Thirteen cables, 30 mm across when bundled, rise through the hollow main joint of a robot. This part stands still between them and the turning gears. Heights are measured up from the face below the base on which it seats.

- Base: 52 mm bore, 29 mm deep, with four M5 threads on a 64 mm circle. Grease must not leak out here.
- Screw recesses start 48 mm from the axis beside it.
- Reducer and gear: 48 mm bore, turning at up to 2,630 rpm.
- Shaft seal 45 × 62 × 8 mm above the gear, its lip at about 150 mm, turning round this part at up to 200°/s.
- Nylon liners made for a 40 mm bore push into both ends.
- It goes in from below, through the seal, and must end below 200 mm.
- 400 a year.

The seal and the liners nearly settle the section: 45 mm outside and 40 mm inside. That leaves a 2.5 mm wall, 1.5 mm of air to the spinning bore, and room for the 30 mm bundle.

It is turned from thick C45 tube, a steel that can be induction hardened where the lip runs and then ground. The lip moves at only 0.08 m/s, but for years on the same line.

At the bottom, a flange 76 mm across and 6 mm thick takes the four M5 screws and stays 10 mm clear of the neighbouring recesses. A spigot 51.88 mm across and 20 mm long centres the sleeve in the base. An O-ring groove in the spigot keeps the grease in.

Because the sleeve enters the seal blind, its top 5 mm taper to 41.5 mm and spread the lip gently. The full diameter runs to 157 mm, 7 mm past the lip, and the sleeve ends at 162 mm.

The part in FreeCAD (millimetres):

```python
"""J1 sleeve. Stands still in the hollow reducer and guards the harness"""

import math
import FreeCAD as App
import Part
from FreeCAD import Vector


def polar(radius, angle):
    return radius * math.cos(math.radians(angle)), radius * math.sin(math.radians(angle))


def ring(diameter, count, start=0):
    return [polar(diameter / 2, start + 360 * k / count) for k in range(count)]


CLEARANCE = {3: 3.4, 4: 4.5, 5: 5.5, 6: 6.6, 8: 9, 10: 11, 12: 13.5, 16: 17.5}
LEAD = 0.8
WIDE_FIT = 0.12  # what a spigot is smaller than its seat, where it is milled or hardened


def turned(profile):
    """Revolves (radius, height) points about the Z axis."""
    points = [Vector(r, 0, z) for r, z in profile]
    section = Part.Face(Part.makePolygon(points + points[:1]))
    return section.revolve(Vector(0, 0, 0), Vector(0, 0, 1), 360)


def rod(steps, chamfers=(LEAD, LEAD)):
    """The outside of a turned piece, from (diameter, from, to) steps, with a chamfer at each end."""
    points = [p for d, a, b in steps for p in ((d / 2, a), (d / 2, b))]
    (r0, z0), (r1, z1), (c0, c1) = points[0], points[-1], chamfers
    return [*([(r0 - c0, z0), (r0, z0 + c0)] if c0 else points[:1]), *points[1:-1], *([(r1, z1 - c1), (r1 - c1, z1)] if c1 else points[-1:])]


def hole(steps, chamfers=(LEAD, LEAD)):
    """The inside of a turned piece, likewise."""
    points = [p for d, a, b in steps for p in ((d / 2, a), (d / 2, b))]
    (r0, z0), (r1, z1), (c0, c1) = points[0], points[-1], chamfers
    return [*([(r0 + c0, z0), (r0, z0 + c0)] if c0 else points[:1]), *points[1:-1], *([(r1, z1 - c1), (r1 + c1, z1)] if c1 else points[-1:])]


def tube(outside, inside):
    return turned([*outside, *reversed(inside)])


COLUMN_TOP = 408
TOP_THICK = 22
BASE_Z = COLUMN_TOP + TOP_THICK
BASE_BOSS = (146, 10)
BOSS_Z = BASE_Z - BASE_BOSS[1]
SLEEVE_D, SLEEVE_BORE, SLEEVE_PILOT, SLEEVE_FLANGE, SLEEVE_TOP = 45, 40, 52, (76, 6), 582
SLEEVE_NOSE = (41.5, 5)  # the lead-in for the seal's lip, to DIN 3760: diameter at the end, length
SLEEVE_BOLTS = (ring(64, 4, 45), 5)
SLEEVE_GROOVE = (SLEEVE_PILOT - 3, 8, 10.6)
J1_SLEEVE_OUT = [*rod([(SLEEVE_FLANGE[0], -SLEEVE_FLANGE[1], 0), (SLEEVE_PILOT - WIDE_FIT, 0, 20), (SLEEVE_D, 20, SLEEVE_TOP - BOSS_Z - SLEEVE_NOSE[1])], (LEAD, 0)),
                 (SLEEVE_NOSE[0] / 2, SLEEVE_TOP - BOSS_Z)]
J1_SLEEVE_IN = hole([(SLEEVE_BORE, -SLEEVE_FLANGE[1], SLEEVE_TOP - BOSS_Z)], (0.5, 0.3))


def groove(root, low, high, other):
    return turned([(root / 2, low), (other / 2, low), (other / 2, high), (root / 2, high)])


sleeve = tube(J1_SLEEVE_OUT, J1_SLEEVE_IN)
sleeve = sleeve.cut(groove(*SLEEVE_GROOVE, SLEEVE_PILOT))
spots, d = SLEEVE_BOLTS
for x, y in spots:
    sleeve = sleeve.cut(Part.makeCylinder(CLEARANCE[d] / 2, SLEEVE_FLANGE[1], Vector(x, y, -SLEEVE_FLANGE[1])))

result = sleeve
Part.show(result)
```
